The rotating outer part of a drone motor joins magnets, shaft and propeller hub, at up to 3,800 rpm, 3.3 N m and 93 N of lift. With heights from the motor's mounting face, the magnet ring is 92 mm across and fills 12 to 26 mm, the windings end at 28.5 mm, and the 10 mm shaft has a shim below at 37 mm and a 14 mm head above at 42 mm. The propeller hub sits at 42 mm on four M3 screws on a 23 mm circle, and beyond 22 mm radius it hangs down to 39.5 mm. The windings need cooling air, rain gets in, and 600 are needed a year.

Everything that matters here must run true to one axis, so I turn the part from 6061-T6 and then mill the openings.

The skirt is 94 mm across. Its 92.06 mm bore takes the bonded magnet ring up to a step at 26 mm, which sets the ring's height. The 2 mm deck ends at 39 mm, half a millimetre below the hub. In the middle a 32 mm boss fills the 5 mm between shim and shaft head. Its 9.97 mm bore is a press fit on the shaft, and the head above takes the lift.

Six openings between 20 and 41.5 mm radius let air through and leave spokes 7 mm wide. The peak torque puts only about 13 N on each spoke. The openings' corners have 3.5 mm radii. Four M3 threads in the boss hold the hub.

CAD program (CadQuery, mm):

```python
"""Bell."""

import math
import cadquery as cq

BELL_D, BELL_FROM, BELL_TOP, BELL_DECK = 94, 1, 39, 37
BELL_BOSS_D, BELL_BOSS_TOP = 32, 42
VENTS, VENT_FROM, VENT_TO, SPOKE_W, VENT_R = 6, 20, 41.5, 7, 3.5
PROP_PCD = 23
STATOR_H = 12
STATOR_Z = 13
MAGNET_D = 92
MAGNET_H = 14
SHAFT_D = 10
MAGNET_Z = STATOR_Z - (MAGNET_H - STATOR_H) / 2
BELL_OUT = [(BELL_D, BELL_FROM), (BELL_D, BELL_TOP, -2), (BELL_BOSS_D, BELL_TOP), (BELL_BOSS_D, BELL_BOSS_TOP, 0.3)]
BELL_IN = [(SHAFT_D - 0.03, BELL_BOSS_TOP, 0.4), (SHAFT_D - 0.03, BELL_DECK), (MAGNET_D - 1.2, BELL_DECK, -0.4), (MAGNET_D - 1.2, MAGNET_Z + MAGNET_H),
           (MAGNET_D + 0.06, MAGNET_Z + MAGNET_H), (MAGNET_D + 0.06, BELL_FROM, 0.3)]


def polar(radius, angle):
    return radius * math.cos(math.radians(angle)), radius * math.sin(math.radians(angle))


def square(pcd):
    """Four places on a pitch circle, on its diagonals."""
    return [polar(pcd / 2, a) for a in (45, 135, 225, 315)]


def turned(outside, inside):
    """The half section of a turned piece, with its chamfers and radii."""
    points = [*outside, *inside]
    half = cq.Sketch().polygon([(p[0] / 2, p[1]) for p in [*points, points[0]]])
    for d, z, size in (p for p in points if len(p) == 3):
        corner = half.reset().vertices(cq.selectors.NearestToPointSelector((d / 2, z, 0)))
        half = corner.chamfer(size) if size > 0 else corner.fillet(-size)
    return half.reset()


def vent_outline():
    vents = cq.Sketch().circle(VENT_TO).circle(VENT_FROM, mode="s")
    for i in range(VENTS // 2):
        # each bar makes two opposite spokes
        vents = vents.rect(2 * BELL_D, SPOKE_W, angle=i * 360 / VENTS, mode="s")
    return vents.reset().vertices().fillet(VENT_R).reset()


bell = cq.Workplane("XZ").placeSketch(turned(BELL_OUT, BELL_IN)).revolve(360, (0, 0, 0), (0, 1, 0))

deck = cq.Workplane("XY", origin=(0, 0, BELL_DECK))
vents = deck.placeSketch(vent_outline()).extrude(BELL_BOSS_TOP - BELL_DECK)
screws = deck.pushPoints(square(PROP_PCD)).circle(1.5).extrude(BELL_BOSS_TOP - BELL_DECK)  # M3

result = bell.cut(vents).cut(screws)
```
